This housing ends a robot's forearm. A fork with the tool tilts about it, and two bevel pairs run inside. Datum: the wrist centre; the forearm lies behind.

- Forearm: face 170 mm behind, 72 mm spigot 4 mm long, ten M6 on a 96 mm circle leaning 8°, 6 mm dowel at 48 mm.
- Near side: a reducer's carrier, 105 mm across, face at 50 mm, with six M8 on a 90 mm circle, in steps of 45° with the front and rear places left empty. Peak torque 613 N m.
- Far side: a steel trunnion, 46 mm spigot, face at 53 mm, six M5 on a 57 mm circle.
- Rear drive: bearing 55 × 13 mm, front face 49 mm behind the centre, then a 50 × 7 mm seal. Its bevel gear, 69 mm across, enters from the front.
- Front: a sealing cap, 72 × 4 mm, outer face 40 mm ahead of the centre, under a snap ring.
- The fork leaves a 63 mm radius and 56 mm to each side.
- Bending at the forearm's face: 320 N m at rest, 1,200 at peak.
- Grease inside, IP54, 300 a year.

Four openings meet in one chamber, so I cast the body over a cross-shaped core and bore it from its four sides. Ductile iron is more than twice as stiff as cast aluminium, which helps the bevel gears to stay in mesh.

The head is a drum of 60 mm radius and 106 mm width, which swings clear in the fork. Its front is cut flat at 44 mm and bored 72 mm, so that the bevel gear goes in there. A groove in that bore holds a cap's snap ring.

From the same side follow the seats of the bearing and its seal, in line with the chamber. A second groove holds the bearing's outer ring.

The neck is 74 mm across with a 46 mm bore, which widens to 55 at the bearing. At peak, 1,200 N m on the 28 cm³ left there is 43 MPa. Behind, the neck widens to a 118 mm flange for the forearm's screws.

Two threaded holes in the head take grease plugs, and a reamed one a zeroing pin.

The part in FreeCAD (millimetres):

```python
"""Wrist body."""

import math
import FreeCAD as App
import Part
from FreeCAD import Vector

FOREARM = 1015  # to the wrist centre
X, Y, Z = Vector(1, 0, 0), Vector(0, 1, 0), Vector(0, 0, 1)
LEAD_IN = 0.8  # chamfer at the mouth of a seat
PITCH = {5: 0.8, 6: 1, 8: 1.25}
TAP_DRILL = {5: 4.2, 6: 5, 8: 6.8}
PLUG_L, PLUG_PITCH = 8, 1  # DIN 906 taper plugs, M8 x 1 and M10 x 1
POINT, JIG_POINT = (math.tan(math.radians(90 - angle / 2)) / 2 for angle in (140, 118))  # a drill's point, in diameters


def frame(origin, z, x=X):
    return App.Placement(Vector(*origin), App.Rotation(x, z.cross(x), z, "ZXY"))


def level(z):
    return frame((0, 0, z), Z)


def side(y):
    """The plane at y, drawn in x and z."""
    return frame((0, y, 0), -Y)


def down(z):
    return frame((0, 0, z), -Z)


def polar(r, degrees):
    return r * math.cos(math.radians(degrees)), r * math.sin(math.radians(degrees))


def ring(pcd, count, start=0):
    return [polar(pcd / 2, start + 360 * k / count) for k in range(count)]


def turned(profile, plane=App.Placement()):
    """The profile (r, z) revolved about the plane's normal."""
    points = [Vector(r, 0, z) for r, z in profile]
    face = Part.Face(Part.makePolygon(points + points[:1]))
    return face.revolve(Vector(0, 0, 0), Z, 360).transformed(plane.toMatrix())


def seat(plane, *steps, lead=LEAD_IN):
    """A stepped bore into the face at the plane: steps of (diameter, depth from the face), each with its lead-in."""
    points, z = [(0, 0)], 0
    for d, depth in steps:
        points += [(d / 2 + lead, -z), (d / 2, -z - lead), (d / 2, -depth)]
        z = depth
    return turned(points + [(0, -z)], plane)


def rod(d, start, end, plane=App.Placement()):
    return Part.makeCylinder(d / 2, end - start, Vector(0, 0, start)).transformed(plane.toMatrix())


def tapped(size, length, spots, grip, face, lean=0):
    """Holes for a pattern of screws. grip is from the face to under the heads, which lean away from the pattern's middle."""
    r, core = size / 2, TAP_DRILL[size]
    thread = length - grip + 2 * PITCH[size]
    depth = thread + 2 * PITCH[size]
    profile = [(0, 1), (r, 1), (r, -thread), (core / 2, -thread), (core / 2, -depth), (0, -depth - core * POINT)]
    return [turned(profile, face * App.Placement(Vector(x, y, 0), App.Rotation(Vector(-y, x, 0), lean))) for x, y in spots]


def port(size, depth, plane, sunk=1):
    """A hole for a taper plug, which draws tight so far under the plane. The thread ends two turns past the plug; only the tap drill goes on to the depth."""
    r, core = size / 2, size - PLUG_PITCH
    thread = sunk + PLUG_L + 2 * PLUG_PITCH
    return turned([(0, 1), (r, 1), (r, -thread), (core / 2, -thread), (core / 2, -depth), (0, -depth - core * JIG_POINT)], plane)


def drilled(d, depth, face):
    """A blind hole with its point, under the face, which may be curved."""
    return turned([(0, 2), (d / 2, 2), (d / 2, -depth), (0, -depth - d * JIG_POINT)], face)


def groove(snap_ring, plane):
    d, thick = snap_ring
    return rod(d, 0, thick + 0.1, plane)


SB55 = (56.3, 1.5)  # groove diameter, thickness of the ring
SB72 = (73.4, 2)
CARRIER_D = 105  # of the J5 reducer
LARGE_MITRE_SEAT = 49  # the bearing behind its shim
PLATE_DOWEL = (6, 16)
DOWEL_DEPTH = PLATE_DOWEL[1] / 2 + 1
FOREARM_END = 845
WRIST_PILOT = 72
WRIST_FLANGE = (118, 18)
WRIST_DOWEL_X = 48
B6006 = (30, 55, 13)
FOREARM_SEAL = (35, 50, 7)
SEAL_GAP = 5
HEAD_R, HEAD_HALF, HEAD_FRONT, NECK_R = 60, 53, 44, 37
CHAMBER, NECK_BORE = 72, 46
CAP_Z = 40
NECK_END = FOREARM_END - FOREARM
J5_AT = frame((0, -50, 0), -Y)
CARTRIDGE_D = 46
ZERO_HOLE = (6, 6)


def bearing_and_seal(depth):
    """The seats of a 6006 that lies so far under the face, and of the lip seal behind it."""
    return (B6006[1], depth + B6006[2]), (FOREARM_SEAL[1], depth + B6006[2] + SEAL_GAP + FOREARM_SEAL[2])


def wrist_casting():
    r = WRIST_FLANGE[0] / 2
    head = rod(2 * HEAD_R, -HEAD_HALF, HEAD_HALF, side(0))
    head = head.cut(Part.makeBox(140, 140, 40, Vector(-70, -70, HEAD_FRONT)))
    neck = turned([(0, NECK_END), (r, NECK_END), (r, NECK_END + 22), (NECK_R, NECK_END + 46), (NECK_R, -30), (0, -30)])
    for z, radius in ((NECK_END + 22, 14), (NECK_END + 46, 20)):
        corner = [e for e in neck.Edges if isinstance(e.Curve, Part.Circle) and abs(e.CenterOfMass.z - z) < 0.01]
        neck = neck.makeFillet(radius, corner)
    return head.fuse(neck).removeSplitter()


far_side = frame((0, HEAD_HALF, 0), Y)

tools = [
    rod(NECK_BORE, NECK_END - 6, -70),
    rod(CHAMBER - 6, 0, HEAD_HALF + 5, side(0)),
    seat(level(HEAD_FRONT), (CHAMBER, HEAD_FRONT + 38), *bearing_and_seal(HEAD_FRONT + LARGE_MITRE_SEAT)),
    groove(SB55, level(-LARGE_MITRE_SEAT)),
    groove(SB72, level(CAP_Z)),
    seat(side(-HEAD_HALF), (CARRIER_D, 3), (CHAMBER - 1, HEAD_HALF - 20), lead=0.5),
    seat(far_side, (CARTRIDGE_D, HEAD_HALF - 24)),
    seat(down(NECK_END), (WRIST_PILOT, 5)),
]
tools += tapped(8, 60, [polar(45, a) for a in (0, 45, 135, 180, 225, 315)], 49, J5_AT)
tools += tapped(5, 25, ring(57, 6, 30), 15, frame((0, HEAD_HALF, 0), Y, Z))
tools += tapped(6, 30, ring(96, 10, 18), WRIST_FLANGE[1], down(NECK_END), lean=8)  # leaning, so that a straight driver passes the forearm's swell
tools += [port(10, 26, frame((way * HEAD_R, 0, 0), X * way, Z)) for way in (1, -1)]
tools.append(rod(PLATE_DOWEL[0], -DOWEL_DEPTH, 0, frame((WRIST_DOWEL_X, 0, NECK_END), -Z)))
tools.append(drilled(*ZERO_HOLE, frame((HEAD_R, 25, 0), X, Y)))

body = wrist_casting()
for tool in tools:
    body = body.cut(tool)

result = body.removeSplitter()
Part.show(result)
```
